- Sets the preload of the measuring spring in a yarn hardness tester, to about 0.02 N.
- Datum: the spring-side face of an aluminium bridge, 6 mm thick and tapped M3 x 0.5 right through.
- The spring's end must sit 3 mm in front of that face, with 1 mm of adjustment back. Spring: 4.8 mm outside, 3.4 mm inside, 3.0 N/mm, loaded from 0.48 to 9.5 N. It must stay centred.
- The part enters from the spring side, in a gallery 5.5 mm wide. Where the gallery's side walls meet the bridge, the corners are rounded to 2.2 mm radius.
- It is turned from the other side, where 14 mm is free behind the bridge. A small screwdriver reaches it on the axis through an M5 thread.
- A nylon-tipped screw presses radially on it at the middle of the bridge.
- 3,000 a year.

One turn moves the spring 0.5 mm, which is 1.5 N, so 0.02 N takes about 5 degrees. A plain M3 thread is fine enough once it is locked.

I turn it from free-cutting brass, which runs well in an aluminium thread. A 3.1 mm spigot, 2 mm long, centres the spring with 0.15 mm a side. The 4.8 mm head carries the whole end coil and clears the gallery by 0.35 mm a side. It is 1.5 mm thick, which leaves 1.5 mm to the bridge, but the gallery's rounded corners stop it sooner. At 2.4 mm from the axis they stand 2.2 - √(2.2² - 1.85²) = 1.01 mm in front of the bridge, so a square-edged head would back off only 0.49 mm, 0.51 mm short of the 1 mm needed. The head's rear edge therefore has a 0.8 mm chamfer at 45 degrees. The chamfer's inner edge, 1.6 mm from the axis, meets the corners first, 2.2 - √(2.2² - 1.05²) = 0.27 mm in front of the bridge, so the head backs off 1.5 - 0.27 = 1.2 mm.

Behind the head, a neck 2.3 mm across and 1 mm long lets the thread run out. Under 9.5 N it sees only 9.5 / 4.15 = 2.3 MPa.

The head can't pass the bridge, so the screwdriver slot, 0.6 mm wide and 1 mm deep, is milled in the threaded end. That end stands 3.5 mm beyond the bridge.

The model, in build123d:

```python
"""Adjuster. Z = 0 is the head's spring-side face, 3 mm in front of the bridge; +Z runs to the slotted end."""

from build123d import *

EDGE = 0.3  # chamfer on turned edges
SPIGOT_D, SPIGOT_L = 3.1, 2
ADJUSTER_D, ADJUSTER_L, ADJUSTER_HEAD_D, ADJUSTER_HEAD_H, SLOT_W, SLOT_H = 3, 11, 4.8, 1.5, 0.6, 1
STUD_NECK_D, STUD_NECK_L = 2.3, 1
ADJUSTER_HEAD_EDGE = 0.8  # rear chamfer, clears the gallery's rounded corners when the head backs off


def turned(*corners):
    """A round piece from the corners of its half section: diameter, height and, if it has one, chamfer."""
    with BuildPart() as piece:
        with BuildSketch(Plane.XZ) as section:
            with BuildLine():
                Polyline([(c[0] / 2, c[1]) for c in corners], close=True)
            make_face()
            for d, z, size in (c for c in corners if len(c) == 3):
                chamfer(section.vertices().sort_by_distance((d / 2, z))[0], size)
        revolve(axis=Axis.Z)
    return piece.part


head, neck, end = ADJUSTER_HEAD_H, ADJUSTER_HEAD_H + STUD_NECK_L, ADJUSTER_HEAD_H + ADJUSTER_L
with BuildPart() as adjuster:
    add(turned((0, -SPIGOT_L), (SPIGOT_D, -SPIGOT_L, EDGE), (SPIGOT_D, 0), (ADJUSTER_HEAD_D, 0), (ADJUSTER_HEAD_D, head, ADJUSTER_HEAD_EDGE),
               (STUD_NECK_D, head), (STUD_NECK_D, neck), (ADJUSTER_D, neck), (ADJUSTER_D, end, EDGE), (0, end)))
    with Locations((0, 0, end)):
        Box(2 * ADJUSTER_D, SLOT_W, 2 * SLOT_H, mode=Mode.SUBTRACT)

result = adjuster.part
```
